The drive enters a walking sculpture's crankshaft at its middle. This shaft takes the torque from a gear wheel and passes it to a crank arm at each end. Positions count from its midpoint.

- Two ball bearings, 8 mm bore and 5 wide, have their inner faces at ±28 mm. The shaft must locate the crankshaft endways between them while it is built up, with a few tenths of float.
- The crank arms, with 8 mm bores, fill 34 to 40 mm on each side. M3 screws cross them at ±37; the two throws point in opposite directions.
- The gear wheel has a 10 mm bore. Its hub runs from -19.5 to -10.5 and must not slip.
- Torque: 0.81 N m at stall.
- Legs sweep past the arms' outer faces at ±40.
- One a year; dry room air.

Locating the crankshaft endways needs shoulders between the bearings. The middle is therefore 10 mm in diameter, which is also the wheel's bore, and 55.7 mm long. Between faces 56 mm apart that leaves 0.3 mm of float.

The ends are turned to 7.98 mm for bearings and arms, and the shaft is 80 mm long, flush with the arms. Starting from 10 mm bright stainless bar leaves only the two seats to turn.

An M3 thread crosses each end, 3 mm in. Both lie in one plane, so the same arm fitted the other way round gives the opposite throw. At stall a screw carries 810 / 8 = 101 N at each side of the journal, about 23 MPa in its core.

A 3 mm hole at -15, the middle of the hub, takes a spring pin through wheel and shaft. It carries 810 / 10 = 81 N a side. A set screw could slip on the round bar.

CAD program (FreeCAD, mm):

```python
"""Centre shaft, along z from its -40 end, so its midpoint is at z = 40. The webs are the crank arms.
Its shoulders stand between the two middle bearings and locate the whole crankshaft"""

import FreeCAD as App
import Part
from FreeCAD import Vector

PLY = 6.0
RIB_PITCH = 60
BAY_WIDTH = RIB_PITCH - PLY
WEB_THICKNESS = 6
WEB_GAP = 1
WEB_SPAN = BAY_WIDTH - 2 * (WEB_GAP + WEB_THICKNESS)
WEB_SCREW_D = 3
JOURNAL_D = 8
BORE_PLAY = 0.02  # in the bore of a bearing or web, taken off the journal
SHAFT_CHAMFER = 0.5
SHOULDER_D, SHOULDER_FLOAT = 10, 0.3  # the float is the shoulders' end play between the two bearings
BEARING_WIDTH = 5
JOURNAL_LENGTH = RIB_PITCH - WEB_SPAN
SHOULDER_LENGTH = RIB_PITCH + PLY - 2 * BEARING_WIDTH - SHOULDER_FLOAT
CENTRE_SHAFT_LENGTH = RIB_PITCH + JOURNAL_LENGTH
WHEEL_HUB_LENGTH = 9
HUB_CHAMFER = 0.3
WHEEL_PIN_D = 3
PLATE_THICKNESS = 3
PLATE_STANDOFF = 8
MOTOR_FACE = -BAY_WIDTH / 2 + PLATE_STANDOFF + PLATE_THICKNESS
GEAR_FACE = MOTOR_FACE - PLATE_THICKNESS - 0.5  # the gears' side toward the motor


def chamfered_bar(diameter, length, lead_in):
    bar = Part.makeCylinder(diameter / 2, length)
    return bar.makeChamfer(lead_in, [e for e in bar.Edges if isinstance(e.Curve, Part.Circle)])


def cross_hole(diameter, z):
    return Part.makeCylinder(diameter / 2, 2 * SHOULDER_D, Vector(0, -SHOULDER_D, z), Vector(0, 1, 0))


def web_seats(length, ends=2):
    """Where the webs' screws cross a journal."""
    return [WEB_THICKNESS / 2, length - WEB_THICKNESS / 2][:ends]


def tapped_journal(length, ends=2):
    """The tapped holes of its two ends lie in one plane, so that a web which is turned round gives the opposite throw."""
    journal = chamfered_bar(JOURNAL_D - BORE_PLAY, length, SHAFT_CHAMFER)
    for z in web_seats(length, ends):
        journal = journal.cut(cross_hole(WEB_SCREW_D, z))
    return journal


WHEEL_PIN_AT = CENTRE_SHAFT_LENGTH / 2 + GEAR_FACE + WHEEL_HUB_LENGTH / 2

shaft = tapped_journal(CENTRE_SHAFT_LENGTH)
centre = chamfered_bar(SHOULDER_D, SHOULDER_LENGTH, HUB_CHAMFER)
centre = centre.translated(Vector(0, 0, (CENTRE_SHAFT_LENGTH - SHOULDER_LENGTH) / 2))
centre = centre.fuse(shaft).removeSplitter()
centre = centre.cut(cross_hole(WHEEL_PIN_D, WHEEL_PIN_AT))

result = centre
Part.show(result)
```
